Design the coil former of an 80 kHz power transformer that stands on a circuit board in a home battery; 40,000 a year are needed. Its axis lies 24 mm above the board and is the datum: an ETD 59 ferrite core puts a round leg of 21.65 mm through it, encloses it in a window 44.7 mm in diameter and 44 mm long, and reaches 10.9 mm down toward the board. The windings build up to 43 mm in diameter and, with two flat copper terminals at one end, take 38 mm of length; the terminals are soldered to the litz right beside the former, and the board has an opening 29 mm long, measured along the axis, under the middle of the coil.

The former has to fill a standard core window, survive soldering and carry the coil at a set height. A thermoplastic could soften beside the terminals under the iron, so I mould it in bakelite, a thermoset.

The tube has a 22.4 mm bore for the 21.65 mm leg, and a wall of 1.5 mm, both at mid-length. The flanges are 43.2 mm across, just over the winding and 0.75 mm clear of the core all round. The length of 43.6 mm leaves 0.4 mm of play in the window, and at least 40 mm between the flanges for the 38 mm of copper.

Each flange runs down into a foot 34 mm wide that ends 24 mm below the axis. A toe 1.6 mm thick turns out by 2.5 mm there, below the core, and widens the face that is glued to the board to about 4 mm. Both feet stand well outside the board's opening. The bore widens toward both ends, and the flanges thin outward, so that the part leaves its mould.

CAD program (CadQuery, mm):

```python
"""Bobbin. ETD 59; each flange runs out in a foot that stands on the board. Bore and flanges taper for the mould.
Z is the coil's axis, counted from mid-length, and the board's face lies at Y = -24."""

import cadquery as cq

BOBBIN_BORE, BOBBIN_FLANGE, BOBBIN_L, BOBBIN_WALL, BOBBIN_FOOT, BOBBIN_FOOT_W = 22.4, 43.2, 43.6, 1.5, 24, 34  # ETD 59
SIDES = (-1, 1)


def coil_former(bore, flange, length, wall):
    """A tube between two flanges."""
    end = length / 2
    half = [(bore / 2 + 0.2, end), (flange / 2, end), (flange / 2, end - wall), (bore / 2 + wall, end - wall - 0.3)]
    return (
        cq.Workplane("XZ")
        .polyline([(bore / 2, 0), *half, *[(r, -z) for r, z in half[::-1]]])
        .close()
        .revolve(360, (0, 0, 0), (0, 1, 0))
        .edges(cq.selectors.RadiusNthSelector(2))
        .fillet(0.4)
    )


end = BOBBIN_L / 2
outline = (
    cq.Workplane("XY")
    .circle(BOBBIN_FLANGE / 2)
    .extrude(end, both=True)
    .union(cq.Workplane("XY").box(BOBBIN_FOOT_W, 12, 2 * end).translate((0, 6 - BOBBIN_FOOT, 0)))
)
part = coil_former(BOBBIN_BORE, 2.6 * BOBBIN_FOOT, BOBBIN_L, BOBBIN_WALL).intersect(outline)
for s in SIDES:
    part = part.union(
        cq.Workplane("XY").box(BOBBIN_FOOT_W, 1.6, 2.5).translate((0, 0.8 - BOBBIN_FOOT, s * (end + 1.25)))
    )

result = part
```
